Datum: joint with the case above, z = 0, at the body's centre; x along the body, motor at -x.

- The cover closes a micro servo from below and holds its circuit board and motor up against their seat.
- Case above: 22.67 x 12.17 outside, with a recess 21.57 x 11.07 and 0.55 deep.
- Board: underside z = -4.15, x = -10 to 9, 9.7 wide, its two corners at -x cut off by 1.8 to pass the screws. The motor, 10 across but 8 along x over its two flats, stands on it at x = -6.2.
- Three 1.1 lead cores run under the board and out at the -x end. A tongue on the case, 4.0 wide at the joint, narrows to 3.5 at z = -4.6 and must pinch them by 0.25.
- Four screws from below at (±9.75, ±4.5): 1.2 thread, heads 2 x 0.65, head seat at z = -5.7.
- Depth limit z = -9; the body passes a 23.3 x 12.5 cut-out.
- Dust must stay out. Need: 2,000,000 a year.

The lead sets the depth. Its 1.1 cores need a gap of 1.3 under the board, and a 1.05 floor below that puts the underside at z = -6.5. I mould the tray in ABS with 1.05 walls that lean in by half a degree.

A 0.4 lip, 0.45 high, fits the case's recess with 0.1 a side and makes a stepped joint against dust. It is broken at the four screws.

Corner bosses stop 0.15 short of the board. On the two at the motor end, small pips stand 0.35 high, so closing the case crushes them by 0.2 and clamps board and motor. A 0.8 board may be 0.08 thinner: pips 0.18 high, with a crush of only 0.03, would then stop 0.05 short and clamp nothing. At 0.35 they still crush by 0.12 under a thin board, which is left for the play of motor and mouldings. Counterbores 0.8 deep sink the screw heads and leave 1.4 of plastic under them.

The notch is 3.6 wide for three cores side by side, with its sides opening upward so that it draws from the mould and guides the tongue in. The gate's scar sits in a shallow dimple underneath.

The part in build123d (millimetres):

```python
"""Bottom cover. Here z = 0 is its underside; the joint, which is the brief's z = 0, lies at SEAM_Z = 6.5. The deck is the motor's seat in the case above."""

import math
from build123d import *

LENGTH = 22.5
WIDTH = 12
EDGE_R = 0.5
TAB_Z = 16.5
DRAFT = 0.5  # the walls lean in from the lower seam
SEAM_Z, DECK_Z = 6.5, TAB_Z  # lower seam, where this cover meets the case above, and upper seam, on top of that case
WALL = 1.1
TRAY_WALL = 1.05
FLOOR = 1.05
DECK_T = 1.35
INSIDE_R, ROOT_R = 0.3, 0.25  # inside corners, and where walls meet the floor
FIT = 0.1
CRUSH = 0.2  # by which the pips are flattened when the case is closed; the board may be 0.08 thinner
FINE_LEAD_IN = 0.1
LIP_T, LIP_H, LIP_BREAK = 0.4, 0.45, 2.4  # stepped lip at the lower seam, broken at each screw
BOARD_GAP, PIP_X, PIP_Y, PIP_D = 0.15, -8.5, 3.9, 0.6  # crush pips on two bosses clamp board and motor against the deck
SCREW_X, SCREW_Y = 9.75, 4.5
SCREW_HOLE_D, COUNTERBORE_D, COUNTERBORE_DEPTH = 1.35, 2.2, 0.8
POST_R = 1.75
CENTRES = [5.5, 6, 6, 6]
DIMPLE_DEPTH = 0.15
FLOOR_DIMPLE_D = 2
OUTPUT_X = 5.3
MOTOR_D = 10
MOTOR_FLATS = 8
MOTOR_L = 12
BOARD_T = 0.8
NOTCH_W = 3.6
NOTCH_DRAFT = 3
SLOPE = math.tan(math.radians(DRAFT))
PIN_X = OUTPUT_X - CENTRES[3]
MOTOR_X = PIN_X - CENTRES[0]
UNDER_DECK = DECK_Z - DECK_T
BOARD_Z = UNDER_DECK - MOTOR_L - BOARD_T
BOSS_TOP = BOARD_Z - BOARD_GAP
SCREWS = [(sx * SCREW_X, sy * SCREW_Y) for sx in (1, -1) for sy in (1, -1)]
UP = (Align.CENTER, Align.CENTER, Align.MIN)


def above(z):
    """A plane at height z that looks up."""
    return Plane.XY.offset(z)


def below(z):
    """A plane at height z that looks down."""
    return Plane(origin=(0, 0, z), x_dir=(1, 0, 0), z_dir=(0, 0, -1))


def case_size(z, inset=0):
    """Length and width of the case at height z; it is widest at the lower seam."""
    grow = 2 * (SLOPE * (TAB_Z - SEAM_Z - abs(z - SEAM_Z)) - inset)
    return LENGTH + grow, WIDTH + grow


def block(plane, size, height, corner_r, end_r=0):
    """A drafted block that stands on the plane, rounded at its corners and round its far end."""
    with BuildPart() as drafted:
        with BuildSketch():
            Rectangle(*size)
        extrude(amount=height)
        draft(drafted.faces().filter_by(Axis.Z, reverse=True), Plane.XY, DRAFT)
        fillet(drafted.edges().group_by(Axis.Z)[1], corner_r)
        if end_r:
            fillet(drafted.edges().group_by(Axis.Z)[-1], end_r)
    return plane * drafted.part


def room(mouth, end, wall, post_r, posts, post_h):
    """The room inside the walls, from its mouth to its end, less a post in the corner at each of these screws."""
    inward, outward = (above, below) if end > mouth else (below, above)
    reach = post_r + post_h * SLOPE
    with BuildPart() as space:
        add(block(inward(mouth), case_size(mouth, wall), abs(end - mouth), INSIDE_R, ROOT_R))
        with Locations([(x + math.copysign(reach, x), y + math.copysign(reach, y)) for x, y in posts]):
            add(block(outward(end), (4 * reach, 4 * reach), post_h, post_r), mode=Mode.SUBTRACT)
    return space.part


def dimple(d):
    """The room of a gate's dimple in a face at z = 0 that looks down."""
    with BuildPart() as dish:
        Cone(d / 2, d / 2 - DIMPLE_DEPTH, DIMPLE_DEPTH, align=UP)
    return dish.part


def lead_notch(z, play=0):
    """The section of the lead's notch in the end wall, from height z to the top of the lip, on a plane just inside that wall."""
    top = SEAM_Z + LIP_H + FIT
    half = [NOTCH_W / 2 - play + (h - FLOOR) * math.tan(math.radians(NOTCH_DRAFT)) for h in (z, top)]
    with BuildSketch(Plane.YZ.offset(-LENGTH / 2 + 2 * WALL)) as plan:
        Polygon((-half[0], z), (half[0], z), (half[1], top), (-half[1], top), align=None)
    return plan.sketch


def can_plan(plane, inset=0):
    """The motor's round section with its two flats."""
    with BuildSketch(plane) as plan:
        Circle(MOTOR_D / 2 - inset)
        Rectangle(MOTOR_FLATS - 2 * inset, 2 * MOTOR_D, mode=Mode.INTERSECT)
    return plan.sketch


with BuildPart() as cover:
    # Tray with a lip
    with BuildSketch(below(SEAM_Z)):
        Rectangle(*case_size(SEAM_Z))
    extrude(amount=SEAM_Z)
    draft(cover.faces().filter_by(Axis.Z, reverse=True), below(SEAM_Z), DRAFT)
    fillet(cover.edges().filter_by(lambda e: e.center().Z < SEAM_Z - EDGE_R), EDGE_R)
    with BuildSketch(above(SEAM_Z)):
        RectangleRounded(*case_size(SEAM_Z, TRAY_WALL - LIP_T), INSIDE_R)
    extrude(amount=LIP_H)
    chamfer(cover.edges().group_by(Axis.Z)[-1], FINE_LEAD_IN)
    # Four corner bosses stand just under the board
    add(room(SEAM_Z + LIP_H, FLOOR, TRAY_WALL, POST_R, SCREWS, BOSS_TOP - FLOOR), mode=Mode.SUBTRACT)
    # Room round the motor's foot
    foot = can_plan(above(BOSS_TOP).shift_origin((MOTOR_X, 0, BOSS_TOP)), -FIT)
    extrude(foot, amount=SEAM_Z + LIP_H - BOSS_TOP, taper=-DRAFT, mode=Mode.SUBTRACT)
    # Pips that press the board, and the motor on it, up to the deck
    with Locations([(PIP_X, side * PIP_Y, BOSS_TOP) for side in (1, -1)]):
        Cone(PIP_D / 2, PIP_D / 4, BOARD_GAP + CRUSH, align=UP)
    # Sunk screw heads; the screw ways run on up the walls and through the lip
    with Locations(SCREWS):
        Cylinder(COUNTERBORE_D / 2, COUNTERBORE_DEPTH, align=UP, mode=Mode.SUBTRACT)
    with Locations([(x, y, COUNTERBORE_DEPTH) for x, y in SCREWS]):
        rise = SEAM_Z - COUNTERBORE_DEPTH
        Cone(SCREW_HOLE_D / 2, SCREW_HOLE_D / 2 + rise * SLOPE, rise, align=UP, mode=Mode.SUBTRACT)
    with Locations([(x, y, SEAM_Z) for x, y in SCREWS]):
        Box(LIP_BREAK, LIP_BREAK, LIP_H, align=UP, mode=Mode.SUBTRACT)
    # The gate's dimple and the lead's notch
    add(dimple(FLOOR_DIMPLE_D), mode=Mode.SUBTRACT)
    extrude(lead_notch(FLOOR), amount=-3 * WALL, mode=Mode.SUBTRACT)

result = cover.part
```
